The connection box at the rear of a robot base is closed by an upright steel lid that carries the plugs. Design the seal between them.

Measured from the centre of the opening, the box's mouth is 142 mm wide and 134 mm high, with 6 mm corner radii. The lid is 184 x 164 mm with 6 mm corners, and the seal must not show beyond it. Four M5 screws stand on a 162 x 140 mm rectangle. Round each lies a steel ring, 10 mm outside and 1 mm thick, that sets the gap between lid and box.

The lid comes off whenever the backup cells are changed, so the seal has to survive being opened and closed. Expect oil mist and grinding dust. Yearly need: 300.

A seal that is opened for every change of cells should not be glued or pasted, so I use a loose frame of closed-cell nitrile foam (NBR/PVC). It is 1.5 mm thick and is squeezed to the rings' 1 mm. Because the rings take the screw force, refitting the lid cannot crush it further. The nitrile is there for the oil mist: EPDM foam would seal as well when new, but it swells and softens in mineral oil.

The window matches the mouth, 142 x 134 mm with 6 mm corners, so no foam hangs into the opening where plugs and cables pass. Outside, the frame is 178 x 158 mm, 3 mm inside the lid's edge all round. That leaves bands 18 mm wide at the sides and 12 mm at top and bottom.

The four holes are 10 mm, to take the rings. They leave 3 mm of foam to the outer edge, and about 7 mm toward the window, where the seal has to be continuous. The frame is cut from sheet on a knife plotter, without a tool. A laser is ruled out, because the PVC in the nitrile foam gives off hydrogen chloride when it burns.

The model, in build123d:

```python
"""Lid gasket, laid flat: from the centre of the opening, x runs along its width and y up its height."""

from typing import NamedTuple
from build123d import *

LEAD_IN = 0.5
GASKET_T = 1.5  # closed-cell NBR/PVC foam, as cut: by knife, never by laser
SPACER_D = {4: 8, 5: 10}  # by screw: a steel ring DIN 988, 1 thick, sits in each hole of a gasket and takes the screw's preload
BOX_MOUTH = (142, 134)
LID, LID_T, LID_SCREWS = (184, 164), 4.76, (162, 140)


def lift(h):
    return Pos(0, 0, h)


def corners_of(place, a, b):
    return [place * Pos(i * a / 2, j * b / 2) for i in (-1, 1) for j in (-1, 1)]


class Seat(NamedTuple):
    """A round face or bore; the place is the middle of its floor. cored: the diameter that is open before. A fit has a lead-in."""
    name: str
    place: Location
    d: float
    height: float
    cored: float = 0
    fit: bool = False


class Flat(NamedTuple):
    """A face or pocket of any outline. open: the cutter may run out over its edge."""
    name: str
    place: Location
    corners: list
    height: float
    open: bool = True


def oblong(x0, x1, y0, y1, r=0):
    return [(x0, y0, r), (x1, y0, r), (x1, y1, r), (x0, y1, r)]


def outline(corners, plane=Plane.XY):
    """A face from corners (u, v) or (u, v, radius)."""
    face = Face(Wire.make_polygon([c[:2] for c in corners]))
    for c in corners:
        if len(c) > 2 and c[2]:
            face = face.fillet_2d(c[2], [face.vertices().sort_by_distance((*c[:2], 0))[0]])
    return plane.location * (face if face.normal_at().Z > 0 else -face)


def inset(corners, by):
    """The corners of an anticlockwise outline, moved inward."""
    out = []
    for a, b, c in zip(corners[-1:] + corners, corners, corners[1:] + corners[:1]):
        u, v = (Vector(*b[:2]) - Vector(*a[:2])).normalized(), (Vector(*c[:2]) - Vector(*b[:2])).normalized()
        move = Vector(-u.Y - v.Y, u.X + v.X) * (by / (1 + u.dot(v)))
        out.append((b[0] + move.X, b[1] + move.Y, *(r and max(r - by, 3) for r in b[2:])))
    return out


def machine(features):
    """Cuts faces, seats and holes into the part in hand."""
    faces, holes = [], []
    for f in features:
        if isinstance(f, Flat):
            faces.append(f.place * Solid.extrude(outline(f.corners), (0, 0, f.height)))
        elif isinstance(f, Seat):
            r = f.d / 2
            mouth = [(r, f.height - LEAD_IN), (r + LEAD_IN, f.height)] if f.fit else [(r, f.height)]
            faces.append(f.place * Solid.revolve(outline([(0, 0), (r, 0), *mouth, (0, f.height)], Plane.XZ), 360, Axis.Z))
        else:
            steps = {depth: d for d, depth in ((f.d, f.depth), *filter(None, (f.thread, f.sink)))}
            depths = [-f.run_in, *sorted(steps)]
            wall = [(steps[z1] / 2, -z) for z0, z1 in zip(depths, depths[1:]) for z in (z0, z1)]
            hole = Solid.revolve(outline([(0, f.run_in), *wall, (0, -f.depth)], Plane.XZ), 360, Axis.Z)
            holes += [place * hole for place in f.places]
    for tools in filter(None, (faces, holes)):
        add(tools, mode=Mode.SUBTRACT)


class Blank(NamedTuple):
    """A flat piece: its rim, and the openings that are cut with it."""
    rim: Face
    openings: list
    thickness: float


def disc(d, place=Location()):
    return Pos(place.position.X, place.position.Y) * Face(Wire.make_circle(d / 2))


def spacer_holes(places, size):
    return [disc(SPACER_D[size], p) for p in places]


LID_OUTLINE = oblong(-LID[0] / 2, LID[0] / 2, -LID[1] / 2, LID[1] / 2, 6)
LID_SCREW_PLACES = corners_of(lift(LID_T), *LID_SCREWS)
LID_GASKET = Blank(outline(inset(LID_OUTLINE, 3)), [*spacer_holes(LID_SCREW_PLACES, 5), outline(oblong(-BOX_MOUTH[0] / 2, BOX_MOUTH[0] / 2, -BOX_MOUTH[1] / 2, BOX_MOUTH[1] / 2, 6))], GASKET_T)
blank = LID_GASKET
holes = ()

with BuildPart() as part:
    extrude(blank.rim, blank.thickness)
    for opening in blank.openings:
        extrude(opening, blank.thickness, mode=Mode.SUBTRACT)
    machine(holes)

result = part.part
```
